A mower's two side walls stand 956 mm apart, and this crossmember ties them together at the front and backs the bumper. From its middle, four M10 bumper bolts pass through from front to back, 424 mm to either side and 22 mm above and below the centreline, each inside a 16 mm spacer sleeve. The top cover's foot rests on the upper face and has captive M6 nuts 250 mm to either side, 18 mm behind the front face, so their bolts must come from below. The worst load is a 2,000 N push backward at mid-span. It lives in wet grass and mud, and 300 are needed a year.

Treated as simply supported, the push gives 2,000 x 0.956 / 4 = 478 N m at mid-span. A standard 80 x 40 x 3 mm box section, standing upright, has a modulus of about 8,800 mm³ in that direction. The stress is about 55 MPa, so ordinary S235 is enough, and stock tube only has to be sawn and drilled.

The 80 mm height takes both rows of bumper bolts. Their holes are 16 mm through both walls, so that the sleeves carry the clamping force and the tube doesn't collapse.

For the cover, the upper wall has 6.6 mm holes. The lower wall has 18 mm holes straight beneath, which let the M6 bolt and its socket pass up inside the tube. The bumper holes lie near the ends, well away from the greatest bending.

CAD program (build123d, mm):

```python
"""Front tube."""

from build123d import *

SIDES = (-1, 1)  # right, left
CLEAR = {3: 3.4, 4: 4.5, 5: 5.5, 6: 6.6, 8: 9, 10: 11, 12: 13.5, 20: 21}  # clearance holes
WALL_X = 482
WALL_T = 4
RAIL_Z = 368
INSIDE_X = WALL_X - WALL_T
FRONT_Y = -614
TUBE_W, TUBE_H, TUBE_T = 40, 80, 3
CRUSH_SLEEVE = 16  # round each bumper bolt, driven in and welded at both ends
BUMPER_BOLTS = [(s * 424, RAIL_Z - TUBE_H / 2 + k * 22) for s in SIDES for k in (-1, 1)]
NOSE_BOLTS = [(s * 250, FRONT_Y + TUBE_W / 2 - 2) for s in SIDES]
NOSE_ACCESS = 18


def pierce(plane, d, points, depth):
    """Holes of diameter d, from the plane along its Z."""
    with BuildSketch(plane) as holes:
        with Locations(*points):
            Circle(d / 2)
    extrude(holes.sketch, depth, dir=plane.z_dir, mode=Mode.SUBTRACT)


def box_tube(plane, width, height, t, length):
    with BuildSketch(plane) as section:
        RectangleRounded(width, height, 2 * t)
        RectangleRounded(width - 2 * t, height - 2 * t, t, mode=Mode.SUBTRACT)
    extrude(section.sketch, length, dir=plane.z_dir)


with BuildPart() as tube:
    box_tube(Plane.YZ.offset(-INSIDE_X), TUBE_W, TUBE_H, TUBE_T, 2 * INSIDE_X)
    pierce(Plane.XZ.offset(-TUBE_W / 2), CRUSH_SLEEVE, [(x, z - RAIL_Z + TUBE_H / 2) for x, z in BUMPER_BOLTS], TUBE_W)
    for z, d in ((TUBE_H / 2 - TUBE_T, CLEAR[6]), (-TUBE_H / 2, NOSE_ACCESS)):
        pierce(Plane.XY.offset(z), d, [(x, y - FRONT_Y - TUBE_W / 2) for x, y in NOSE_BOLTS], TUBE_T)

result = tube.part
```
